The right-hand armrest of a chair joins two posts and carries a forearm, or a hand pushing down with 400 N as the sitter rises. Put the datum on the back post's axis at arm height. The back post is 33 mm wide there and has a mortise 20 mm wide and 20.1 mm high, with 4 mm corners, open to the front, with its floor upright on the datum. The post leans 8 degrees to the rear, so the mortise is 17 mm deep at the top and 20 mm at the bottom. The 22 mm front post ends level, 10 mm below the datum, 328 mm forward and 5 mm outboard. A 10 mm dowel stands 12 mm up from it. Keep within 25 mm inboard of the datum, where the sitter's hips are, and 36.5 mm outboard, where the chair's width of 622 mm ends. The arm is used indoors and wiped clean. Make 20,000 a year.

With 400 N halfway along the 310 mm between the posts, the bending moment is 31 Nm. A 20 mm oak board about 43 mm wide there sees about 11 MPa, so comfort can set the outline. The arm is 34 mm wide at the rear and widens outboard to 53.5 mm toward the front, where the forearm rests. The inner edge stays straight, 17 mm from the datum.

At the back it narrows to a neck 19.9 mm wide that slides into the post. All long edges are rounded to 4 mm, the same as the mortise's corners, so the neck needs no separate shaping. The dowel's hole is blind, 13 mm deep, and leaves 7 mm under the top. The front end runs 54 mm past the front post's axis and has 15 mm corners. The piece is routed from a planed board.

CAD program (FreeCAD, mm):

```python
"""Right armrest. The origin is 167.3 mm ahead of the datum, at the same height; X points outboard and Y forward."""

from math import cos, radians, tan
import FreeCAD as App
import Part
from FreeCAD import Vector

FIT = 0.1  # glue line
PEG_D = 10
PEG_OUT = 12
RAIL_TOP = 608
CLOTH = 0.8
TAPE = 0.3
PINCH = 0.1  # the seat is squeezed under the base rails
BASE_H = 27
POST_Y = -145
POST_RAKE = 8
FRONT_Y, FRONT_LEAN = 161, 2
ARM_Z, ARM_T, ARM_R = 796, 20, 4
ARM_FRONT, ARM_NOSE_R = 215, 15  # the armrest's front end
ARM_IN, ARM_OUT, ARM_FLARE = 17, (17, 36.5), (-110, 130)  # edges from the posts' line; where the outer one widens
ARM_NECK, ARM_NECK_L, ARM_NECK_R = 20, 24, 8


def tand(a):
    return tan(radians(a))


SEAT_Z = RAIL_TOP + 2 * (CLOTH + TAPE)
BASE_Z = SEAT_Z + TAPE - PINCH

ARM_END = POST_Y - (ARM_Z - BASE_Z - BASE_H) * tand(POST_RAKE)  # the armrest ends on the back post's axis
FRONT_TOP_X = (ARM_Z - ARM_T / 2 - BASE_Z - BASE_H) * tand(FRONT_LEAN)

neck, root = (ARM_NECK - FIT) / 2, ARM_END + ARM_NECK_L
flare = root + ARM_IN - neck
corners = [(neck, ARM_END), (neck, root), (ARM_OUT[0], flare), (ARM_OUT[0], ARM_FLARE[0]), (ARM_OUT[1], ARM_FLARE[1]), (ARM_OUT[1], ARM_FRONT), (-ARM_IN, ARM_FRONT), (-ARM_IN, flare), (-neck, root), (-neck, ARM_END)]
radii = {root: ARM_NECK_R, flare: ARM_NECK_R, ARM_FLARE[0]: 20 * ARM_NOSE_R, ARM_FLARE[1]: 20 * ARM_NOSE_R, ARM_FRONT: ARM_NOSE_R}

# Every corner is rounded but the two at the back end.
points = [Vector(x, y, -ARM_T / 2) for x, y in corners]
outline = []
start = points[0]
for before, corner, after in zip(points, points[1:], points[2:]):
    radius = radii[corner.y]
    way_in = (corner - before).normalize()
    way_out = (after - corner).normalize()
    half_turn = way_in.getAngle(way_out) / 2
    setback = radius * tan(half_turn)
    arc_start = corner - way_in * setback
    arc_mid = corner + (way_out - way_in).normalize() * (radius / cos(half_turn) - radius)
    arc_end = corner + way_out * setback
    outline.append(Part.LineSegment(start, arc_start).toShape())
    outline.append(Part.Arc(arc_start, arc_mid, arc_end).toShape())
    start = arc_end
outline.append(Part.LineSegment(start, points[-1]).toShape())
outline.append(Part.LineSegment(points[-1], points[0]).toShape())

arm = Part.Face(Part.Wire(outline)).extrude(Vector(0, 0, ARM_T))
rims = [e for e in arm.Edges if abs(e.CenterOfMass.z) > ARM_T / 2 - 1e-6]
arm = arm.makeFillet(ARM_R, rims)

# For the front post's dowel.
arm_hole = Part.makeCylinder(PEG_D / 2, PEG_OUT + 1, Vector(FRONT_TOP_X, FRONT_Y, -ARM_T / 2))

result = arm.cut(arm_hole)
Part.show(result)
```
